In the wheel gearbox of a robot vacuum, two identical double gears each slow the drive by 4:1 between parallel axes 20 mm apart. Each turns freely on a fixed 2 mm steel pin, between fixed faces 7.6 mm apart. It is driven by a 10-tooth pinion and drives a 40-tooth gear one level higher; levels are 3.9 mm apart and mating teeth 3.5 mm wide. All teeth are module 0.8 at 20°, with profile shifts of +0.35 on pinions and −0.35 on large gears. The wheel's peak torque of 0.55 N m puts 34 N on the slower mesh. Greased for life, quiet, 400,000 a year.

Acetal runs on a steel pin with little wear and needs only the first grease. Injection moulding makes both sets of teeth in one shot, which also fixes them to each other.

The 40-tooth gear is 3.5 mm wide, and the 10-tooth pinion stands 3.9 mm above it. The total of 7.4 mm leaves 0.2 mm of end play. The pinion is the weak point. With a form factor of about 0.28 for its shifted teeth, 34 N gives 34 / (3.5 × 0.8 × 0.28) = 43 MPa at peak torque. That is below acetal's strength of about 65 MPa, but it's for short peaks only. The positive shift thickens the pinion's roots.

Between 11 and 26 mm diameter I recess the large gear to a 1.8 mm web, so that it cools evenly and stays flat. The bore is 2.12 mm, a running fit on the pin. The gate goes on the flat face.

CAD program (build123d, mm):

```python
"""Cluster gear."""

import math
from build123d import *

DRAFT = 1  # degrees
MODULE, PINION_TEETH, GEAR_TEETH, TOOTH_SHIFT, BACKLASH = 0.8, 10, 40, 0.35, 0.14
GEAR_W, GEAR_STEP = 3.5, 3.9


def sin(angle):
    return math.sin(math.radians(angle))


def cos(angle):
    return math.cos(math.radians(angle))


def tan(angle):
    return math.tan(math.radians(angle))


def polar(r, angle, x=0, y=0):
    return x + r * cos(angle), y + r * sin(angle)


def circle(d, x=0, y=0):
    with BuildSketch() as sketch:
        with Locations((x, y)):
            Circle(d / 2)
    return sketch.face()


def faces_of(profiles):
    return [face for profile in (profiles if isinstance(profiles, list) else [profiles]) for face in profile.faces()]


def prism(profiles, a, b, draft=DRAFT, along="z"):
    """Sketches extruded from a to b along an axis, narrowing toward b by the draft. Across x a sketch is drawn in (y, z), across y in (x, z)."""
    plane = {"z": Plane.XY.offset(a), "x": Plane.YZ.offset(a), "y": Plane.XZ.offset(-a)}[along]
    way = {"z": Vector(0, 0, 1), "x": Vector(1, 0, 0), "y": Vector(0, 1, 0)}[along] * math.copysign(1, b - a)
    solids = []
    for face in faces_of(profiles):
        solid = Solid.extrude(plane * face, way * abs(b - a))
        if draft:
            walls = [wall for wall in solid.faces() if abs(wall.normal_at().dot(way)) < 0.5]
            solid = solid.draft(walls, Plane(plane.origin, z_dir=way), draft)
        solids.append(solid)
    return solids[0] if len(solids) == 1 else solids


def pad(profiles, a, b, draft=DRAFT, along="z"):
    add(prism(profiles, a, b, draft, along))


def pocket(profiles, a, b, draft=DRAFT, along="z"):
    add(prism(profiles, a, b, draft, along), mode=Mode.SUBTRACT)


def through(profiles, a, b, along="z"):
    pocket(profiles, a, b, 0, along)


def gear_outline(teeth, shift=0, phase=0):
    """Involute spur teeth of 20 degrees; one tooth points along the phase angle."""
    pitch = MODULE * teeth / 2
    base, tip, root = pitch * cos(20), pitch + MODULE * (1 + shift - 0.05), pitch - MODULE * (1.25 - shift)
    involute = lambda r: math.degrees(math.tan(t := math.acos(base / r)) - t)
    half = lambda r: math.degrees((MODULE * (math.pi / 2 + 2 * shift * tan(20)) - BACKLASH / 2) / (2 * pitch)) + involute(pitch) - involute(r)
    foot = max(base, root)
    flank = (foot, (foot + tip) / 2, tip)
    edges = []
    for k in range(teeth):
        mid, following = phase + k * 360 / teeth, phase + (k + 1) * 360 / teeth
        edges += [Edge.make_three_point_arc(*(polar(r, mid - half(r)) for r in flank)),
                  Edge.make_line(polar(tip, mid - half(tip)), polar(tip, mid + half(tip))),
                  Edge.make_three_point_arc(*(polar(r, mid + half(r)) for r in flank[::-1]))]
        gap = [polar(r, mid + half(foot)) for r in sorted({foot, root}, reverse=True)] + [polar(r, following - half(foot)) for r in sorted({foot, root})]
        edges += [Edge.make_line(p, q) for p, q in zip(gap, gap[1:])]
    return Face(Wire(edges))


with BuildPart() as gear:
    pad(gear_outline(GEAR_TEETH, -TOOTH_SHIFT, 180 / GEAR_TEETH), 0, GEAR_W, 0)
    pocket(circle(26) - circle(11), GEAR_W, 1.8)
    pad(gear_outline(PINION_TEETH, TOOTH_SHIFT), GEAR_W, GEAR_STEP + GEAR_W, 0)
    through(circle(2.12), 0, 2 * GEAR_STEP)

result = gear.part
```
